- Axle in a servo's gear train, turning with the third gear at about 160 rpm while the first gear spins freely on it at about 2,500 rpm.
- Heights from the lower bush's top face, z 0:
  - lower bush, bore 3.0 mm, z −2.5 to 0, load 350 N
  - first gear, bore 3.0 mm, z 0.1 to 4.5
  - third gear, bore 3.0 mm, z 4.6 to 14.0; above z 10.5 a wheel pressed on outside squeezes it
  - upper bush, bore 3.0 mm, z 14.1 to 18.9, closed at the top, load 450 N
- Both bushes must slip off by hand.
- Greased, 40 °C; 30,000 a year.

Bending sets the material. The lower bush's 350 N acts 5.95 mm from the third gear's foot: about 2,080 N·mm on a 2.98 mm pin, or 800 MPa. Bearing steel 100Cr6, hardened and ground, takes that and gives the bushes and the first gear a hard running surface.

The pin is 2.98 mm, so it runs with 0.02 mm of play in the 3.0 mm bores. Over 5.9 mm, z 4.6 to 10.5, it is 3.02 mm and is pressed into the third gear. This stretch stops below the part that the wheel squeezes, where a second interference would add up.

At 21.4 mm long it passes right through the lower bush and ends 0.3 mm short of the upper one's closed end, so it cannot jam there. Chamfers of 0.3 mm lead it into both bushes.

CAD program (CadQuery, mm):

```python
"""Centre pin, drawn upward from its lower end, which is at z -2.8 in the brief.

The heights in the constants are the servo's: there the lower bush's top face is at 31.8.
"""

import cadquery as cq

FACE = (1.5, 2, 3.3, 5.8)  # the wheels' widths
Z_WHEEL = (31.9, 33.9, 42.3, 36)  # and their undersides
FLOAT, GAP = 0.1, 0.4  # a gear has three times FLOAT of end play; room between moving faces
STUB_PROUD = 0.2  # gear 3 bears on the end of its stub, so that its wheel's teeth pass clear under the bush of gear 2
Z_GEAR_TOP = Z_WHEEL[2] + FACE[2] + STUB_PROUD
Z_PINION = (30.8, Z_WHEEL[0], 38.8, Z_WHEEL[3] + GAP)
PIN_D = 2.98
PIN_SEAT = 3.02
PIN_CHAMFER = 0.3
BUSH_L = 2.5
COVER_BUSH_L = 4.8
Z_LOW_BUSH = Z_PINION[1] - FLOAT - BUSH_L
Z_HIGH_BUSH = Z_GEAR_TOP + FLOAT
Z_CENTRE_PIN, Z_PIN_TOP = Z_LOW_BUSH - PIN_CHAMFER, Z_HIGH_BUSH + COVER_BUSH_L - PIN_CHAMFER
CENTRE_PIN_SEAT = (Z_PINION[3] - Z_CENTRE_PIN, Z_WHEEL[2] - Z_CENTRE_PIN)

length = Z_PIN_TOP - Z_CENTRE_PIN
seat = CENTRE_PIN_SEAT

pin = cq.Workplane("XY").circle(PIN_D / 2).extrude(length).edges("%CIRCLE").chamfer(PIN_CHAMFER)
seat_band = cq.Workplane("XY", origin=(0, 0, seat[0])).circle(PIN_SEAT / 2).extrude(seat[1] - seat[0])

result = pin.union(seat_band)
```
